In a welding machine, a carbon brush pressed against a turning plate collects 250 A at 60% duty. This part carries the brush, guides it and passes its current to a cable.

Datum: the brush's back when new.
- The brush is 39.75 mm in diameter. Its tinned back has a spigot, 31.85 mm across and 4 mm long.
- It slides in a 40 mm bore. The bore's floor, 8 mm thick, starts 45 mm behind the datum and has a window of 20.4 × 17.3 mm.
- A coil spring, 23.6 mm inside and 28 mm outside, stands on that floor and needs a seat 10 mm behind the datum. It pushes with 69 N.
- The cable's lug is 4 mm thick with a 13 mm hole. Washer and nut add 14 mm.
- Travel must end after 8 mm of wear. Brush, spring and holder must come out as one unit.
- Tightening the nut must not turn the brush.

300 a year.

Current, soldering and plenty of turned detail all point to free-cutting brass, C360, turned from bar.

The head is 39.6 mm across and 10 mm thick, so it slides in the bore and gives the spring its seat. A recess, 32 mm wide and 4 mm deep, centres the brush's spigot for soldering.

Behind it runs a 20 mm stem, which fits inside the spring. Two flats, 17 mm apart, key it in the window. They begin 5 mm in front of the floor, so the brush can give way by that much.

A groove of 12 mm diameter takes a retaining clip, 8 mm behind the floor when the brush is new. The clip ends the wear and holds the unit together. Even there, 250 A on 113 mm² is only 2.2 A/mm².

Behind the clip, 10 mm of flats remain for a spanner while the nut is tightened. The lug bears on the shoulder, and a 22 mm M12 stud holds lug, washer and nut.

The part in CadQuery (millimetres):

```python
"""Brush stem. The brush is soldered into its head, the spring bears behind that, and the lead's lug sits on its stud."""

import cadquery as cq

LEAD_IN = 1  # chamfer on spigots and bores
COLUMN_X = 1075
COLUMN_L = 200
INNER_X = COLUMN_X - COLUMN_L / 2
FRAME_L = 1800
FRAME_GAP = 8
UPRIGHT_T = 20
BRACKET_X = FRAME_L / 2 + FRAME_GAP + UPRIGHT_T
FACE_T = 20
BRUSH_D, BRUSH_L, BRUSH_SPIGOT_D, BRUSH_SPIGOT_L = 40, 20, 32, 4
STEM_HEAD_L, STEM_D, STUD_L = 10, 20, 22
STEM_FLATS, BRUSH_WEAR, BRUSH_GIVE = 17, 8, 5  # the flats key it in the holder
CLIP_GROOVE_D = 12
CLIP_T = 1.3
CLIP_GROOVE_W = 1.35
SPANNER_L = 10  # of the flats, behind the clip
HOLDER_L = 46
HOLDER_FLOOR = 8
TRACK_X = BRACKET_X + FACE_T
STEM_X = TRACK_X + BRUSH_L
SPRING_SEAT_X = INNER_X + HOLDER_L - HOLDER_FLOOR
CLIP_X = INNER_X + HOLDER_L + BRUSH_WEAR
BRUSH_LUG_X = CLIP_X + CLIP_T + SPANNER_L
FLATS_L = BRUSH_LUG_X - SPRING_SEAT_X + BRUSH_GIVE

STEM_SHOULDER, CLIP_Z = STEM_X - BRUSH_LUG_X, STEM_X - CLIP_X

# head, with the brush's socket
stem = (
    cq.Workplane("XY")
    .circle((BRUSH_D - 0.4) / 2)
    .extrude(-STEM_HEAD_L)
    .faces(">Z")
    .workplane()
    .hole(BRUSH_SPIGOT_D, BRUSH_SPIGOT_L)
    .faces(">Z or <Z")
    .edges()
    .chamfer(LEAD_IN / 2)
)

# shank and stud
stem = (
    stem.faces("<Z")
    .workplane()
    .circle(STEM_D / 2)
    .extrude(-STEM_HEAD_L - STEM_SHOULDER)
    .faces("<Z")
    .workplane()
    .circle(12 / 2)
    .extrude(STUD_L)
    .faces("<Z")
    .edges()
    .chamfer(1.2)
)

clip_groove = (
    cq.Workplane("XY")
    .workplane(offset=CLIP_Z)
    .circle(STEM_D / 2)
    .circle(CLIP_GROOVE_D / 2)
    .extrude(-CLIP_GROOVE_W)
)
flats = (
    cq.Workplane("XY")
    .workplane(offset=STEM_SHOULDER)
    .rarray(1, STEM_FLATS + STEM_D, 1, 2)
    .rect(STEM_D, STEM_D)
    .extrude(FLATS_L)
)

result = stem.cut(clip_groove).cut(flats)
```
